A vertical slide lifts a pump head that weighs 70 N, with its centre up to 95 mm in front of the rail blocks. Design the part between blocks and head.

Datum: the plane of the block tops, at the carriage's middle; u is up, a across. Four blocks, each 45.4 mm long, sit at u ±40, a ±27, with M3 threads on a 20 mm square. A fixed cover 78 mm wide stands in front, from 7.5 to 14.5 mm off the datum, and the part must pass round it. The slide's lips, out to a ±49, end 1.5 mm behind the datum. The head's plate has M5 screws at a ±46, u ±17.25 and ±51.75. A ball-nut block behind has M4 threads at u 4.5, a ±7, and pushes with up to 640 N along the screw's axis, 24.5 mm behind the datum. A sensor flag needs M3 on the upper end at a −18, 3.25 mm off the datum. Build rate: 300 a year.

The head has to be reached round a fixed cover, so the part is a shallow channel: a plate on the blocks and two ears that stand past the cover. It is milled from a 6061 block, because the faces for blocks and head must be parallel.

The plate is 6.5 mm thick, 1 mm behind the cover. The ears are 10 mm wide and 82 mm apart, which leaves 2 mm each side, and 16.5 mm high, 2 mm past the cover's front. M5 threads 11 mm deep in them take the head.

The length of 130 mm covers the blocks with 2.3 mm over at each end. The screw carries the head's weight 24.5 mm behind the datum, so the lever is 95 + 24.5 = 119.5 mm. The weight tips the carriage by 70 x 0.1195 = 8.4 N m, which blocks 80 mm apart carry as 105 N a pair.

All screw heads in the plate are sunk, since the cover passes 1 mm in front. Under the M3 heads 3 mm of metal remains.

The model, in CadQuery:

```python
"""Z carriage. It lies on its back: x runs along u, y along a, and z from the block tops toward the head."""

import cadquery as cq

PITCH = {3: 0.5, 4: 0.7, 5: 0.8, 6: 1.0}  # ISO metric coarse
CLEARANCE = {3: 3.4, 4: 4.5, 5: 5.5, 6: 6.6}
COUNTERBORE = {3: 6, 4: 8, 5: 9.5, 6: 11}
BLOCK_TOP = 13
BLOCK_HOLES = 20
SLIDE_PAD = 32.5
CARRIAGE_BACK = SLIDE_PAD + BLOCK_TOP
CARRIAGE_T, EAR_T, EAR_A, EAR_TOP = 6.5, 10, 46, 62
RAIL_A = 27
SENSOR_A = 26
FLAG_H = 16.25
FLAG_ARM = 8
Z_CARRIAGE_L = 130
Z_BLOCKS = 80
HEAD_SCREW_STEP = 34.5
NUT_BLOCK_U = 4.5
NUT_BLOCK_SCREWS = 14
BUTTON_SINK = 2.4


def grid(dx, dy, x=0, y=0):
    """The corners of a rectangle, or the ends of a line, about x, y."""
    return [(x + i, y + j) for i in sorted({-dx / 2, dx / 2}) for j in sorted({-dy / 2, dy / 2})]


def row(count, step):
    return [(k - (count - 1) / 2) * step for k in range(count)]


def block_holes(apart):
    return [hole for block in grid(apart, 2 * RAIL_A) for hole in grid(BLOCK_HOLES, BLOCK_HOLES, *block)]


HEAD_SCREWS = [(u, side * EAR_A) for side in (-1, 1) for u in row(4, HEAD_SCREW_STEP)]


def tap(body, plane, spots, size, depth):
    """A blind thread over its tapping hole."""
    return (
        body.copyWorkplane(plane)
        .pushPoints(spots)
        .cboreHole(size - PITCH[size], size, depth, depth + 2 * PITCH[size])
    )


def counterbore(body, plane, spots, size, sink):
    return body.copyWorkplane(plane).pushPoints(spots).cboreHole(CLEARANCE[size], COUNTERBORE[size], sink)


def carriage(length, blocks, ear_holes):
    """A plate on four rail blocks, whose two ears reach round the cover."""
    high = EAR_TOP - CARRIAGE_BACK
    plate_top = cq.Workplane("XY", origin=(0, 0, CARRIAGE_T))
    ear_top = cq.Workplane("XY", origin=(0, 0, high))
    end = cq.Workplane("YZ", origin=(length / 2, 0, 0))

    body = cq.Workplane("XY").box(length, 2 * EAR_A + EAR_T, high, centered=(True, True, False))
    body = body.cut(plate_top.box(length, 2 * EAR_A - EAR_T, high - CARRIAGE_T, centered=(True, True, False)))
    body = counterbore(body, plate_top, block_holes(blocks), 3, CARRIAGE_T - 3)
    body = tap(body, ear_top, ear_holes, 5, 11)
    return tap(body, end, [(FLAG_ARM - SENSOR_A, FLAG_H - BLOCK_TOP)], 3, 6)


piece = carriage(Z_CARRIAGE_L, Z_BLOCKS, HEAD_SCREWS)
piece = counterbore(
    piece,
    cq.Workplane("XY", origin=(0, 0, CARRIAGE_T)),
    grid(0, NUT_BLOCK_SCREWS, NUT_BLOCK_U),
    4,
    BUTTON_SINK,
)

result = piece
```
